Where a conveyor belt tips from a 41° climb to level, the side guards stop short and leave a gap that packs could catch in. Close it with one piece a side, 120 a year.

Take the corner where the planes of the two guards' feet meet as datum, s along either arm and n square to it. The belt's top runs 3 below those planes. Between them the belt, 3 thick, bends over a roller 89 across. The guards' walls end at s = 142 on both arms, with their inner faces 245 from the belt's middle, and reach up to n = 65. A cover offers two flat tabs, 249 from the middle, with M5 nuts at s = 105 on each arm, n = 36. The tabs and the cover's roof reach up to n = 52. Packs of up to 1 kg rub along the piece, so nothing may stand out toward them.

Packs slide along this face all day, so I use acetal sheet, which is slippery and has no paint to lose. It is laser-cut as one bent strip, then drilled and countersunk.

The thickness is 4, exactly the step from the tabs at 249 to the guards' face at 245. Each arm is 140 long, which leaves 2 to the guard's end. The top edge is at n = 65, level with the guards. An edge at n = 52 would be enough to hide the edge of the cover's roof, but it would leave the top 13 of the gap open, and a pack that bulges over the skirt could catch on the next guard's end. The holes stay at n = 36, where the tabs have their nuts.

The lower edge lies in the plane of the guards' feet, 3 above the belt. Round the bend it follows a radius of 50.5: 44.5 of roller, 3 of belt and the same 3 of gap.

Two countersinks, 11.6 across for M5 heads of 11.2, drop the screws 0.2 under the sliding face. About 1 mm of full-size hole remains behind the cone.

The part in CadQuery (millimetres):

```python
"""Knee skirt. Carries the guards' wall on round the upper knee, its upper and lower edges level with theirs. The origin is the corner where the planes of the guards' feet meet, at half the skirt's thickness; +x points toward the goods, and z up the mitre."""

import math
import cadquery as cq

SLOPE = 41
GUARD_H = 65
GUARD_FOOT = 55
BELT_T = 3
BELT_N = -3  # its carrying face
ROLLER_D = 89
UPPER_PLATE = (-140, 140, 52, -150, -150)
PLATE_R = 4
COVER_W = 51
TAB_HOLE = 16
UPPER_TABS = (-105, 105)
SKIRT_T = GUARD_FOOT - COVER_W  # flush with the guards' walls
SKIRT_SINK = 0.2  # its screws lie under the face that the goods slide on
CLEAR = {4: 4.5, 5: 5.5, 6: 6.6, 8: 9, 10: 11, 12: 13.5}
SUNK_HEAD = {5: (11.2, 3), 6: (13.44, 4), 8: (17.92, 5)}  # ISO 10642: head and key
BED_N = BELT_N - BELT_T
HALF_SLOPE = math.radians(SLOPE / 2)
UPPER = -1


def knee_point(turn, s, n):
    """A place on either arm of a knee, as y and z; s = 0 is the mitre."""
    if s == 0:
        return (0, n / math.cos(HALF_SLOPE))
    a = turn * math.copysign(HALF_SLOPE, s)
    return (s * math.cos(a) - n * math.sin(a), s * math.sin(a) + n * math.cos(a))


def skirt_screws():
    return [knee_point(UPPER, s, UPPER_PLATE[2] - TAB_HOLE) for s in UPPER_TABS]


before, after, top = *UPPER_PLATE[:2], GUARD_H  # as high as the guards, past the cover's roof
corners = [knee_point(UPPER, s, n) for s, n in ((0, 0), (after, 0), (after, top), (0, top), (before, top), (before, 0))]
skirt = cq.Workplane("YZ").polyline(corners).close().extrude(SKIRT_T / 2, both=True)
skirt = skirt.edges("|X").filter(lambda e: e.Center().Length > 1).fillet(PLATE_R)
skirt = (
    skirt.edges("|X")
    .edges(cq.selectors.NearestToPointSelector((0, 0, 0)))
    .fillet(ROLLER_D / 2 - BED_N)
)
skirt = (
    skirt.copyWorkplane(cq.Workplane("YZ", origin=(SKIRT_T / 2, 0, 0)))
    .pushPoints(skirt_screws())
    .cskHole(CLEAR[5], SUNK_HEAD[5][0] + 2 * SKIRT_SINK, 90)
)

result = skirt
```
